Lay out and design the carrier for a screwdriving machine's electrics; 200 a year. Datum: its underside, at the centre of the 536 x 262 mm floor opening through which it must pass, loaded, from below.

It rests on M4 standoffs at (-138, -13), (-120, 115), (120, 115), (250, -20), (-250, -120) and (5, -120). There are 12 mm free beneath it. Two machine beds cross overhead at z = 76, between x = 105 and 219 on either side. Between the beds, two ribs 8 mm wide run the same way at z = 114, with their middles at x = -57 and 67.

Devices, with hole pitches:
- motor supply 115 x 215 x 30 (50 x 150)
- logic supply 97 x 129 x 30 (33 x 78)
- driver controller 80 x 90 x 40 (60 x 70)
- motion card 140 x 90 x 22 (120 x 70)
- four stepper drives 34 x 120 x 83 (112 apart, screwed from above)
- circuit board 154 x 96 (144 x 86), M3, underside at z = 10

The first four have M4 threads in their bases. Together they weigh about 3 kg. Wiring is done from above.

The height under the beds settles the layout. The drives are 83 mm tall and would hit them, so all four stand in the middle, within x = ±92. They are 50 mm apart, which leaves 16 mm of air between their heat sinks. The lower supplies and the controller go to the outside, and card and board to the front of the drives.

The tray is 2 mm galvanised sheet, laser-cut and folded. At 530 x 256 mm it passes the opening with 3 mm all round. Both short ends are folded up by about 14 mm, which stiffens them and gives a grip. The laser leaves the sheet's edges sharp, and hands hold them, so the whole outline is broken by 0.2 mm on both faces before folding.

The devices with threaded bases are screwed from below through plain holes; their low heads fit in the 12 mm beneath. The drives get pressed-in M4 nuts, so that one can be changed from above. The ribs pass 29 mm above the drives. The drive at x = 75 lies under one of them, and comes out sideways once its neighbour at x = 25 is off; the one at x = -75 need only be moved outward a few millimetres. Four pressed-in standoffs lift the circuit board clear of the metal. Six 4.5 mm holes fasten the tray itself.

The part in FreeCAD (millimetres):

```python
"""Electrical tray."""

import math
import FreeCAD as App
import Part
from FreeCAD import Vector

SIDES = (-1, 1)
CLEARANCE = {3: 3.4, 4: 4.5, 5: 5.5, 6: 6.6, 8: 9}
CLINCH_HOLE = {3: 4.2, 4: 5.4}
STANDOFF_HOLE = {3: 4.2, 4: 7.1}
EDGE_BREAK = 0.2  # brushed off the sheet's outline before folding, since hands hold it
TRAY = (530, 256)
TRAY_Y = 305
TRAY_SHEET = 2
TRAY_SCREWS = [(-138, 292), (-120, 420), (120, 420), (250, 285), (-250, 185), (5, 185)]
DRIVES = [(x, 366) for x in (-75, -25, 25, 75)]
DRIVE_SCREWS = [(x, y + s * 56) for x, y in DRIVES for s in SIDES]
UNITS = {  # place, size, hole pitches
    "Motor supply": ((-202, 302), (115, 215, 30), (50, 150)),
    "Logic supply": ((207, 364), (97, 129, 30), (33, 78)),
    "Driver controller": ((212, 226), (80, 90, 40), (60, 70)),
    "Motion card": ((-71, 232), (140, 90, 22), (120, 70)),
}
BOARD_AT = (88, 232)
BOARD_HOLES = (144, 86)


def square(x, y):
    """The four corners of a hole pattern, from its half pitches."""
    return [(i * x, j * y) for i in SIDES for j in SIDES]


def shifted(points, dx, dy):
    return [(x + dx, y + dy) for x, y in points]


def unit_holes(name):
    (x, y), _, (a, b) = UNITS[name]
    return shifted(square(a / 2, b / 2), x, y)


def pierce(part, d, points):
    return part.cut([Part.makeCylinder(d / 2, TRAY_SHEET + 2, Vector(x, y, -1)) for x, y in points])


def k_factor(radius, t):
    return 0.38 if radius <= t else 0.43 if radius <= 3 * t else 0.5


def allowance(angle, radius, t):
    return math.radians(abs(angle)) * (radius + k_factor(radius, t) * t)


def setback(angle, radius, t):
    return (radius + t) * math.tan(math.radians(abs(angle)) / 2)


def section(x, d, t):
    """The sheet's cross-section at x, with its corners broken."""
    c = EDGE_BREAK
    corners = [(-d + c, 0), (d - c, 0), (d, c), (d, t - c), (d - c, t), (-d + c, t), (-d, t - c), (-d, c)]
    points = [Vector(x, y, z) for y, z in corners]
    return Part.Face(Part.makePolygon(points + points[:1]))


def flange(w, d, t, bottom, height):
    """The upright panel on the +x side, with rounded upper corners."""
    top = bottom + height
    panel = Part.makeBox(t, 2 * d, height, Vector(w - t, -d, bottom))
    corners = [e for e in panel.Edges if e.BoundBox.XLength > t / 2 and e.CenterOfMass.z > top - 0.01]
    panel = panel.makeFillet(3, corners)
    # nothing is welded, so the whole outline is broken
    rims = [e for e in panel.Edges if e.BoundBox.XLength < t / 2 and e.CenterOfMass.z > bottom + 0.01]
    return panel.makeChamfer(EDGE_BREAK, rims)


w, d = TRAY[0] / 2, TRAY[1] / 2
radius = 2
root = w - setback(90, radius, TRAY_SHEET)
bend_top = TRAY_SHEET + radius

floor = section(-root, d, TRAY_SHEET).extrude(Vector(2 * root, 0, 0))
bend = section(root, d, TRAY_SHEET).revolve(Vector(root, 0, bend_top), Vector(0, -1, 0), 90)
upright = flange(w, d, TRAY_SHEET, bend_top, 14 - allowance(90, radius, TRAY_SHEET))
folds = [bend, upright]
folds += [shape.mirror(Vector(0, 0, 0), Vector(1, 0, 0)) for shape in folds]
part = floor.multiFuse(folds).removeSplitter()

part = pierce(part, CLEARANCE[4], shifted(TRAY_SCREWS + [p for name in UNITS for p in unit_holes(name)], 0, -TRAY_Y))
part = pierce(part, CLINCH_HOLE[4], shifted(DRIVE_SCREWS, 0, -TRAY_Y))
part = pierce(part, STANDOFF_HOLE[3], shifted(square(BOARD_HOLES[0] / 2, BOARD_HOLES[1] / 2), BOARD_AT[0], BOARD_AT[1] - TRAY_Y))

result = part
Part.show(result)
```
